Four leaning poles spread a catching net. This bracket guides both of the right-hand ones beside the machine's feeder deck.

- Datum: x right and y back from the swivel axis, z from the tops of two steel pads that carry the part.
- Pads: x 160 to 175, y 15 to 55; and x 88 to 168, y 320 to 370.
- The deck's top is at z −12. The deck's edge is at x 175 as far back as y 50, and its side plates hang below it.
- A round post of the ball cage and the stay beside it stand on the deck and rise past this part. Together they take up x 157 to 177, y −6 to 6.
- Each pole is 30 mm square and runs through a plastic block, 64 × 62 mm, that sits on this part. Block centres: 245, 81 and 226, 315. Each has two M5 screws 48 mm apart, square to the pole's lean.
- Front pole: leans 30°, outward and 48° toward the front. Rear pole: 22.5°, outward and 21° toward the rear. Only the blocks may touch them.
- Load: 500 N at the front block, square to its pole.
- 600 a year.

The blocks sit up to 70 mm outside the pads, so the part is a cantilever along its whole length. Flat sheet would flex. I take 4 mm S235, laser-cut, with two lips bent down, and weld it to the pads.

The lips are 35 mm deep, one along the outer edge and one across the front. One lip on edge is about 27 times as stiff as 100 mm of the flat sheet. The front lip starts at x 180, which leaves 5 mm to the deck's edge, because it hangs lower than the deck. The cage's stay is nearer still, at 3 mm. Inside x 180 the sheet starts only at y 15, which leaves 9 mm to the cage's post.

The inner edge is at x 160, so the sheet laps the front pad by 15 mm and the rear pad by 8 mm.

The pole openings are 33.5 mm wide, and 42 mm (front) and 40 mm (rear) long in the direction of lean. They are larger than the poles' slanted section, so steel never rubs on a pole. The four M5 block threads are tapped in the sheet after welding.

CAD program (CadQuery, mm):

```python
"""Wing right. Here z = 0 is the top of the sheet, 4 above the pads' tops; x and y are the brief's."""

import math
import cadquery as cq


def cos(angle):
    return math.cos(math.radians(angle))


def tan(angle):
    return math.tan(math.radians(angle))


def grid(xs, ys, about=(0, 0)):
    return [(about[0] + x, about[1] + y) for x in xs for y in ys]


def both(v):
    return v, -v


MAST_TOP = 1205
FEED_T = 4
FEED_X = 175
FEED_TOP = MAST_TOP + FEED_T
PAD_T = 12
WING_T = 4
WING_X = (160, 286)
WING_FRONT = -5
WING_BACK = 375
WING_LIP = 35
WING_Z, BLOCK = FEED_TOP + PAD_T + WING_T, (64, 62, 12)
POLES = {"front": dict(foot=(118, 222, 900), bearing=-48, lean=30), "rear": dict(foot=(114, 272, 940), bearing=21, lean=22.5)}
TUBES = (30, 25, 20)
POLE_SLOT = 31.5


def folded(plane, start, end, t):
    """The section of a lip, t thick, from the sheet's edge at start out to end and down. The bend has an inside radius of t."""
    s = math.copysign(t, end - start)
    return (
        plane.moveTo(start, 0)
        .lineTo(end - 2 * s, 0)
        .tangentArcPoint((end, -2 * t), relative=False)
        .lineTo(end, -WING_LIP)
        .lineTo(end - s, -WING_LIP)
        .lineTo(end - s, -2 * t)
        .tangentArcPoint((end - 2 * s, -t), relative=False)
        .lineTo(start, -t)
        .close()
    )


def block_slot(pole):
    """The near and the far end of a block's slot on the wing, in plan from the pole's hinge. The pole's weight lays it against the far one."""
    p = POLES[pole]
    far = (WING_Z - p["foot"][2]) * tan(p["lean"]) + TUBES[0] / 2 / cos(p["lean"])
    return far - POLE_SLOT / cos(p["lean"]), far


t, (inner, outer), notch = WING_T, WING_X, FEED_X + 5
x, y = outer - 2.5 * t, WING_FRONT + 3 * t

wing = (
    cq.Workplane("XY")
    .polyline([(notch, y), (x, y), (x, WING_BACK), (inner, WING_BACK), (inner, y + 8), (notch, y + 8)])
    .close()
    .extrude(-t)
)
wing = wing.edges("|Z").edges(">Y").edges("<X").fillet(5)
wing = (
    wing.edges("|Z")
    .edges(cq.selectors.BoxSelector((inner - 1, y + 7, -t), (notch + 1, y + 9, 0)))
    .fillet(3)
)

for pole, p in POLES.items():
    near, far = block_slot(pole)
    middle = (near + far) / 2
    # x runs out from the pole's hinge, along its lean
    hinge = cq.Workplane(
        cq.Plane(
            origin=(p["foot"][0], p["foot"][1], 0),
            xDir=(cos(p["bearing"]), math.sin(math.radians(p["bearing"])), 0),
            normal=(0, 0, 1),
        )
    )
    slot = hinge.moveTo(middle - 1, 0).rect(far - near + 6, POLE_SLOT + 2).extrude(-t).edges("|Z").fillet(3)
    block_screws = grid([0], both(24), about=(middle + BLOCK[2] / 2 * tan(p["lean"]), 0))
    screws = hinge.pushPoints(block_screws).circle(5 / 2).extrude(-t)
    wing = wing.cut(slot).cut(screws)

side_lip = folded(cq.Workplane("XZ", origin=(0, y, 0)), x, outer, t).extrude(-(WING_BACK - y))
front_lip = folded(cq.Workplane("YZ", origin=(notch, 0, 0)), y, WING_FRONT, t).extrude(x - notch)

result = wing.union(side_lip).union(front_lip)
```
